A drone motor's rotor hangs on this shaft. Heights are from the lower bearing's underside.

Two bearings with 12 mm bores sit at 0 to 6 and 20.5 to 26.5 mm. A wave washer round the shaft, between the upper one and the rotor's aluminium bell, pushes them apart with 25 N. The bell has a 12.5 mm bore from 27.3 to 41.5, then a recess 15.5 mm across up to its top at 43.5. The propeller lies on that, 10 mm thick with a 10 mm bore, and the shaft must centre it. A disc above has an 8 mm hole that is open to the rain.

The propeller pulls the bell up with 145 N. The shaft has to pass this force to the lower bearing's inner ring from below, where only 3 mm are free above an electronics case. Drive torque goes from bell to propeller directly. The bearings' seats must not wear at 3,000 rpm, and every gram counts. Build 900 a year.

Wear on the seats and rain from above call for a steel that hardens and resists rust: 420 stainless, turned, hardened, then ground on the seats.

The bearings run on 12 mm. Above them the shaft grows to 12.54 mm, a 0.04 mm press in the bell, so the bearings slide on freely from below. A head, 15 mm across and 1.5 thick, lies in the bell's recess and stops the bell from pulling off. A relief under it lets the grinding wheel run out.

Below the lower bearing a groove, 11.5 mm across and 1.1 wide, takes a standard circlip. The shaft ends 2.5 mm down, clear of the case.

A 9.95 mm pilot centres the propeller, with a 0.5 mm bevel at its root against cracks in hardening.

No torque passes here, so I bore it from below, 9 then 6 mm, which saves about 22 g. The top stays shut against rain. At the groove the thrust and the wave washer make (145 + 25) N / 40 mm² = 4.2 MPa.

CAD program (build123d, mm):

```python
"""Motor shaft. The head takes the thrust from the bell, and the circlip hands it to the lower bearing. That bearing's underside lies at z = 11."""

import math
from build123d import *

def tan(angle):
    return math.tan(math.radians(angle))


PLATE_Z, PLATE_T = 8, 3
BASE_Z = PLATE_Z + PLATE_T
BASE_H = 28
BEARING_BORE = 12
LIP_T = 1.5
WAVE_Z, WAVE_H = BASE_Z + BASE_H - LIP_T, 0.8
CLIP_T, CLIP_GROOVE, CLIP_SLOT = 1, 11.5, 1.1  # DIN 471
CLIP_Z = BASE_Z - CLIP_T
BELL_Z = WAVE_Z + WAVE_H
BELL_TOP = 54.5
BELL_BORE = 12.5
HEAD_D, HEAD_T, SHAFT_END, SHAFT_TOP = 15, 2, BASE_Z - 2.5, 63
SHAFT_HOLES, DRILL_POINT = [(9, 39), (6, 50)], 118  # diameter and depth from below; the top is shut against rain
PROP_BORE = 10
SHAFT_BELOW = [(BEARING_BORE - 0.8, SHAFT_END), (BEARING_BORE, SHAFT_END + 0.4), (BEARING_BORE, BELL_Z + 0.2), (BELL_BORE + 0.04, BELL_Z + 1.2),
               (BELL_BORE + 0.04, BELL_TOP - HEAD_T), (HEAD_D, BELL_TOP - HEAD_T)]
SHAFT_GROOVES = [(CLIP_GROOVE, CLIP_Z), (BEARING_BORE, BELL_TOP - HEAD_T - CLIP_SLOT)]  # for the circlip, and a relief for the grinding wheel
SHAFT_ROOT = 0.5  # a bevel at the pilot's root, against cracks in the quench
SHAFT_ABOVE = [(HEAD_D, BELL_TOP - SHAFT_ROOT), (PROP_BORE - 0.05 + 2 * SHAFT_ROOT, BELL_TOP - SHAFT_ROOT), (PROP_BORE - 0.05, BELL_TOP),
               (PROP_BORE - 0.05, SHAFT_TOP - 0.5), (PROP_BORE - 1.05, SHAFT_TOP)]


def lathe_section(*rows):
    """Half the section of a round piece, from rows of diameter and height."""
    with BuildSketch(Plane.XZ) as section:
        Polygon(*[(d / 2, z) for d, z in rows], align=None)
    return section.sketch


def groove_section(bottom, start, width):
    """A groove that is open to the outside, from its bottom's diameter."""
    return lathe_section((bottom, start), (2 * bottom, start), (2 * bottom, start + width), (bottom, start + width))


with BuildPart() as shaft:
    revolve(lathe_section(*SHAFT_BELOW, *SHAFT_ABOVE, (0, SHAFT_TOP), (0, SHAFT_END)), Axis.Z)
    for d, depth in SHAFT_HOLES:
        end = SHAFT_END + depth
        revolve(lathe_section((0, SHAFT_END), (d, SHAFT_END), (d, end), (0, end + d / 2 / tan(DRILL_POINT / 2))), Axis.Z, mode=Mode.SUBTRACT)
    for bottom, start in SHAFT_GROOVES:
        revolve(groove_section(bottom, start, CLIP_SLOT), Axis.Z, mode=Mode.SUBTRACT)

result = shaft.part
```
